Please design the piece that closes a servo motor's housing and carries its rear bearing, encoder and power socket. z runs rearward from the housing's end, y up from the axis.

- Housing: 72 square, corners relieved for the motor's M6 flange screws at (±26.5, ±26.5), bore 61 x 5.5 deep, 1.5 O-ring, 4 mm dowel at (16, -30.5).
- M4 tie screws at (±30.5, ±16), washers seated at z 8.5.
- Bearing 32 x 10, sliding, from z 13; wave washer to z 25.
- Encoder: pilot 26, flange 37 x 2 from z 29.1; M3 clamp screws at (±24, 0).
- Cover: on a gasket, 0.8 when fitted, from z 31; M3 at radius 27, 45°.
- Socket: seat at y 37.5, centre x -8, z 13; spigot 17, O-ring 17 x 1.5, M2.5 on a 19.8 square.
- Lead tubes: 4 mm at radius 24, 70/86/110°; 4.5 mm at 23.6, 30°.
- Earth screw: M3 at (14.5, 29).

Loads: 75 N radial, 90 N preload. 110 °C, IP64. 20,000 yearly.

Many seats on one piece, and 20,000 of them, call for a die casting in A380. Register, bearing seat and encoder pilot are turned in one chucking, so the encoder runs true to the shaft.

The bearing seat is 32.02 mm, because the outer ring must slide under its washer. A groove at the ring's middle takes an O-ring against creep. The shoulder at 25 mm leaves the washer its 2 mm.

A 4 mm wall parts the winding from the encoder. The three power leads share one curved window, 5.2 mm wide; the fourth tube has a hole of its own, beyond a web.

Four pockets from the rear leave a 3 mm skin, webs and screw bosses in place of solid metal. The tie screws' heads sink into 7.3 mm pockets. The socket's pad stands proud of the body and is milled flat, with an O-ring recess round its port.

The part in build123d (millimetres):

```python
"""Rear shield. Here z runs rearward from the motor's flange face: the housing's end, the brief's z = 0, lies at 97."""

from functools import cache
from math import cos, radians, sin, tan
from build123d import *

FRAME = 72
LOBE, LOBE_R, RELIEF_R = 43, 2.5, 5  # the body's corners are relieved for the flange screws
EDGE = 0.3  # broken edges
LEAD = 0.5  # lead-in chamfers
STOCK = 0.5  # on cast faces that are machined
REAR_DRAFT = 1
CORE_DRAFT = 1.9
HOUSING_TO = 97
CHANNEL_D = 4.5
REAR_REGISTER = 61
REGISTER_L = 5
REGISTER_WALL = 2.5
REGISTER_PLAY = 0.04
GROOVE_W = 2
GROOVE_DEPTH = 1.15
GROOVE_FROM = 1.2
TIE_OUT, TIE_SIDE = 30.5, 16
TIES = [(sx * TIE_OUT, sy * TIE_SIDE) for sx, sy in ((1, 1), (-1, 1), (-1, -1), (1, -1))]
TIE_SEAT = 105.5
TIE_POCKET = 7.3
DOWEL_AT = (TIE_SIDE, -TIE_OUT)
DOWEL_D = 4
DOWEL_DEPTH = 5
DOWEL_CORE_END = HOUSING_TO + DOWEL_DEPTH + 4  # the rear shield is cored out down to here
REAR_OD = 32
REAR_W = 10
REAR_AT = 110
REAR_PLAY = 0.02
WAVE_H = 2
REAR_CREEP_AT = REAR_AT + REAR_W / 2
SLOTS = 9
SLOT_PITCH = 360 / SLOTS
TEETH = [90 + k * SLOT_PITCH for k in range(SLOTS)]
LEAD_PAD_R = 24
SENSOR_COIL = 7  # the winding's temperature sensor lies on this coil's rear end, and its lead rises over the next slot, into the fourth tube
SENSOR_R, SENSOR_ANGLE = 23.6, TEETH[SENSOR_COIL] + SLOT_PITCH / 2
WALL_T, SHIELD_END, SHIELD_WALL, REAR_HUB_D = 4, 128, 3, 40
SHIELD_INSET = (SHIELD_END - HOUSING_TO) * tan(radians(REAR_DRAFT))
WINDOW_W, WINDOW_ARC, SENSOR_WINDOW = 5.2, 46, 5.6
ENCODER_FLANGE = 37
ENCODER_FLANGE_T = 2
ENCODER_PILOT = 26
CLAMP_GAP = 0.12  # the clamp ring seats on the encoder before it meets its bosses
ENCODER_AT = SHIELD_END - ENCODER_FLANGE_T + CLAMP_GAP
CLAMP_SCREWS = [(24, 0), (-24, 0)]
EARTH_AT = (14.5, 29)
SHIELD_CORES, SHIELD_CORE_D, SHIELD_CORE_L = [(TIE_SIDE, TIE_OUT), (22, 0), (-22, 0), (17.7, 17.7), (-17.7, 17.7), (-17.7, -17.7), (17.7, -17.7)], 4.8, 19
COVER_SCREW_R = 27
COVER_SCREWS = [(COVER_SCREW_R * cos(radians(a)), COVER_SCREW_R * sin(radians(a))) for a in (45, 135, 225, 315)]
M3_THREAD, M3_DRILL = 7.5, 9
PAD_HEIGHT, PORT_D, PORT_DEPTH = 37.5, 17, 9
PAD_THREAD, PAD_DRILL = 5.5, 6.3
POWER_X = 8
POWER_Y = 110
BASE_W = 24
BASE_PITCH = 19.8
TAP_DRILL = {2: 1.6, 2.5: 2.05, 3: 2.5, 4: 3.3, 5: 4.2}
UP = (Align.CENTER, Align.CENTER, Align.MIN)
DOWN = (Align.CENTER, Align.CENTER, Align.MAX)


def polar(r, angle):
    return r * cos(radians(angle)), r * sin(radians(angle))


def turned_by(point, angle):
    x, y = point
    return x * cos(radians(angle)) - y * sin(radians(angle)), x * sin(radians(angle)) + y * cos(radians(angle))


def square(pitch, x=0, y=0):
    return [(x + sx * pitch / 2, y + sy * pitch / 2) for sx, sy in ((1, 1), (-1, 1), (-1, -1), (1, -1))]


def level(z):
    return Plane.XY.offset(z)


def rectangle(wide, long, radius=0, x=0, y=0):
    return [(x + sx * wide / 2, y + sy * long / 2, radius) for sx, sy in ((1, 1), (-1, 1), (-1, -1), (1, -1))]


def spun(corners, angle):
    return [(*turned_by(c[:2], angle), *c[2:]) for c in corners]


def bends(corners):
    """Each corner, anticlockwise: its point, the way in, the angle it turns by and its radius."""
    area = sum(a[0] * b[1] - a[1] * b[0] for a, b in zip(corners, [*corners[1:], corners[0]]))
    corners = corners if area > 0 else corners[::-1]
    points = [Vector(*c[:2]) for c in corners]
    for k, at in enumerate(points):
        way = (at - points[k - 1]).normalized()
        yield at, way, way.get_signed_angle(points[(k + 1) % len(points)] - at, Vector(0, 0, 1)), (*corners[k], 0)[2]


def outline(corners, plane=Plane.XY, inset=0):
    """A sketch through corners (x, y), or (x, y, radius) where they are rounded; its sides are moved in by inset."""
    runs = []
    for at, way, turn, radius in bends(corners):
        at += way.rotate(Axis.Z, 90 + turn / 2) * inset / cos(radians(turn / 2))
        reach = radius and radius * tan(radians(abs(turn) / 2)) - inset * tan(radians(turn / 2))
        runs.append((at - way * reach, at + way.rotate(Axis.Z, turn) * reach, way))
    with BuildSketch(plane) as sketch:
        with BuildLine():
            for k, (start, end, way) in enumerate(runs):
                if (start - runs[k - 1][1]).length > 1e-5:
                    Line(runs[k - 1][1], start)
                if (end - start).length > 1e-5:
                    TangentArc(start, end, tangent=way)
        make_face()
    return sketch.sketch


def drafted(corners, z0, z1, draft, plane=Plane.XY):
    """An outline at z0, drawn to z1 with its sides leaning in by the draft."""
    with BuildPart() as body:
        loft([outline(corners, plane.offset(z0)), outline(corners, plane.offset(z1), abs(z1 - z0) * tan(radians(draft)))], ruled=True)
    return body.part


def arc_slot(radius, start, end, width, z0, z1, draft):
    """A drafted slot along an arc, with round ends."""
    far = width / 2 - abs(z1 - z0) * tan(radians(draft))
    with BuildPart() as slot:
        for z, half in ((z0, width / 2), (z1, far)):
            with BuildSketch(level(z)):
                SlotArc(Edge.make_circle(radius, start_angle=start, end_angle=end), 2 * half)
        loft(ruled=True)
    return slot.part


def profile(corners):
    """The half section (r, z) of a round piece."""
    return outline(corners, Plane.XZ)


def round_body(corners):
    with BuildPart() as body:
        revolve(profile(corners), Axis.Z)
    return body.part


def tube(outside, inside, z0, z1):
    return round_body([(inside / 2, z0), (outside / 2, z0), (outside / 2, z1), (inside / 2, z1)])


def tapped(size, thread, depth):
    """A blind tapped hole down from z = 0."""
    core = TAP_DRILL[size] / 2
    return round_body([(0, 0), (size / 2, 0), (size / 2, -thread), (core, -thread), (core, -depth), (0, -depth - 0.6 * core)])


def core_pin(d, z0, z1, draft=2):
    """A die's pin, d across at its root z0."""
    return round_body([(0, z0), (d / 2, z0), (d / 2 - abs(z1 - z0) * tan(radians(draft)), z1), (0, z1)])


def body_corners(inset=0, deeper=0, relief=RELIEF_R):
    """The body's section: a square with relieved corners."""
    out, side, edge = FRAME / 2 - inset, LOBE / 2 - inset - deeper, max(LOBE_R - inset, 1.9)
    quarter = [((out, side), edge), ((side, side), relief + inset), ((side, out), edge)]
    return [(*turned_by(at, angle), radius) for angle in (0, 90, 180, 270) for at, radius in quarter]


def register_cut(diameter, face, way):
    """What is turned off round a shield's register: its face, O-ring groove and lead-in."""
    r = (diameter - REGISTER_PLAY) / 2
    root = diameter / 2 - GROOVE_DEPTH
    steps = [(FRAME, 0), (r, 0), (r, GROOVE_FROM), (root, GROOVE_FROM), (root, GROOVE_FROM + GROOVE_W), (r, GROOVE_FROM + GROOVE_W),
             (r, REGISTER_L - LEAD), (r - 2 * LEAD, REGISTER_L + LEAD), (FRAME, REGISTER_L + LEAD)]
    return profile([(radius, face + way * z) for radius, z in steps])


def connector_seat(pitch, depth):
    """Cable port, O-ring recess and four tapped holes, down from z = 0."""
    with BuildPart() as seat:
        Cylinder(PORT_D / 2, depth, align=DOWN)
        Cylinder(PORT_D / 2 + GROOVE_W, GROOVE_DEPTH, align=DOWN)
        with Locations(*square(pitch)):
            add(tapped(2.5, PAD_THREAD, PAD_DRILL))
    return seat.part


def pad_plane(across, behind):
    return Plane((-across, PAD_HEIGHT, behind), x_dir=(-1, 0, 0), z_dir=(0, 1, 0))


def bead(x, roof):
    """Corners of a bead under a connector's screws."""
    return [(x + 4, roof, 2.6), (x + 1.5, roof - 2.8, 1), (x - 1.5, roof - 2.8, 1), (x - 4, roof, 2.6)]


def shield_pockets():
    """The four pockets between the rear shield's hub, diagonal webs, bosses and skin."""
    hub, skin, side = REAR_HUB_D / 2, FRAME / 2 - SHIELD_INSET - SHIELD_WALL, LOBE / 2 - SHIELD_INSET - SHIELD_WALL
    web, boss, boss_side, clamp = (*turned_by((hub, -1.3), 45), 1.3), TIE_OUT - 5.5, TIE_SIDE - 5.5, CLAMP_SCREWS[0][0] + 3.5

    def mirrored(corners):
        return [(x, -y, r) for x, y, r in corners[::-1]]

    def round_hub(middle, half):
        return *polar(hub / cos(radians(half)), middle), hub

    beside_boss = [(skin, boss_side, 1.5), (boss, boss_side, 3), (boss, side, 1.5), web]
    upright = [*beside_boss, round_hub(0, 35), *mirrored([(skin, side - 4, 1.5), (boss, side, 2), web])]
    flank = [*beside_boss, round_hub(25, 10), (hub - 0.25, 3.5, 1.3), (clamp, 3.5, 3.5)]
    flank += mirrored(flank)
    return [flank, spun(flank, 180), spun(mirrored(upright), 90) + bead(BASE_PITCH / 2 - POWER_X, skin), spun(upright, -90)]


@cache
def rear_shield_casting():
    face, tip, end = HOUSING_TO - STOCK, HOUSING_TO - REGISTER_L, SHIELD_END + STOCK
    shoulder, register = REAR_AT + REAR_W + WAVE_H - STOCK, REAR_REGISTER / 2
    with BuildPart() as casting:
        add(drafted(body_corners(), face, end, REAR_DRAFT))
        # pad of the power socket
        add(drafted(rectangle(BASE_W + 2, 8, 0.7, -POWER_X, PAD_HEIGHT + 0.8 - 4), face, POWER_Y + BASE_W / 2 + 1, REAR_DRAFT))
        revolve(profile([(register - REGISTER_WALL - 0.4, face), (register + 0.6, face), (register + 0.4, tip), (register - REGISTER_WALL, tip)]), Axis.Z)
        for pocket in shield_pockets():
            add(drafted(pocket, end, face + WALL_T, CORE_DRAFT), mode=Mode.SUBTRACT)
        # cored bearing bore, and the encoder's pilot and recess
        add(core_pin(REAR_OD - 0.5, face, shoulder, 1.3), mode=Mode.SUBTRACT)
        add(core_pin(ENCODER_PILOT - 0.6, shoulder, end, 3), mode=Mode.SUBTRACT)
        add(core_pin(ENCODER_FLANGE - 0.2, end, ENCODER_AT + STOCK, 7), mode=Mode.SUBTRACT)
        # windows for the winding's leads and, beyond a web, for the sensor's
        add(arc_slot(LEAD_PAD_R, 90 - WINDOW_ARC / 2, 90 + WINDOW_ARC / 2, WINDOW_W, face, face + WALL_T, 5), mode=Mode.SUBTRACT)
        with Locations(polar(SENSOR_R, SENSOR_ANGLE)):
            add(core_pin(SENSOR_WINDOW, face, face + WALL_T, 5), mode=Mode.SUBTRACT)
        with Locations(*TIES):
            add(core_pin(TIE_POCKET - 0.5, end, TIE_SEAT + STOCK), mode=Mode.SUBTRACT)
            add(core_pin(CHANNEL_D - 0.5, face, TIE_SEAT + STOCK), mode=Mode.SUBTRACT)
        # corners, webs and bosses are cored out
        with Locations(*COVER_SCREWS, *CLAMP_SCREWS, EARTH_AT):
            add(core_pin(TAP_DRILL[3], end, end - M3_THREAD, 3.5), mode=Mode.SUBTRACT)
        with Locations(*SHIELD_CORES):
            add(core_pin(SHIELD_CORE_D, face, face + SHIELD_CORE_L, 2.3), mode=Mode.SUBTRACT)
        with Locations(DOWEL_AT):
            add(core_pin(5.4, end, DOWEL_CORE_END), mode=Mode.SUBTRACT)
    return casting.part


bore, face, shoulder = (REAR_OD + REAR_PLAY) / 2, HOUSING_TO - STOCK, REAR_AT + REAR_W + WAVE_H
with BuildPart() as shield:
    add(rear_shield_casting())
    revolve(register_cut(REAR_REGISTER, HOUSING_TO, -1), Axis.Z, mode=Mode.SUBTRACT)
    # bearing seat, encoder pilot and recess, rear face
    revolve(profile([(0, face), (bore + LEAD, face), (bore, face + LEAD), (bore, shoulder), (ENCODER_PILOT / 2, shoulder), (ENCODER_PILOT / 2, ENCODER_AT - EDGE),
                     (ENCODER_PILOT / 2 + EDGE, ENCODER_AT), (ENCODER_FLANGE / 2 + 0.2, ENCODER_AT), (ENCODER_FLANGE / 2 + 0.2, SHIELD_END),
                     (FRAME, SHIELD_END), (FRAME, SHIELD_END + 1), (0, SHIELD_END + 1)]), Axis.Z, mode=Mode.SUBTRACT)
    add(tube(REAR_OD + 2 * GROOVE_DEPTH, 0, REAR_CREEP_AT - GROOVE_W / 2, REAR_CREEP_AT + GROOVE_W / 2), mode=Mode.SUBTRACT)
    with Locations(*TIES):
        add(tube(CHANNEL_D, 0, face, TIE_SEAT), mode=Mode.SUBTRACT)
        add(tube(TIE_POCKET, 0, TIE_SEAT, SHIELD_END), mode=Mode.SUBTRACT)
    with Locations(*[(*at, SHIELD_END) for at in (*COVER_SCREWS, *CLAMP_SCREWS, EARTH_AT)]):
        add(tapped(3, M3_THREAD, M3_DRILL), mode=Mode.SUBTRACT)
    with Locations(DOWEL_AT):
        add(tube(DOWEL_D, 0, face, SHIELD_END), mode=Mode.SUBTRACT)
    with Locations(pad_plane(POWER_X, POWER_Y)):
        Box(FRAME, FRAME, 2, align=UP, mode=Mode.SUBTRACT)
        add(connector_seat(BASE_PITCH, PORT_DEPTH), mode=Mode.SUBTRACT)

result = shield.part
```
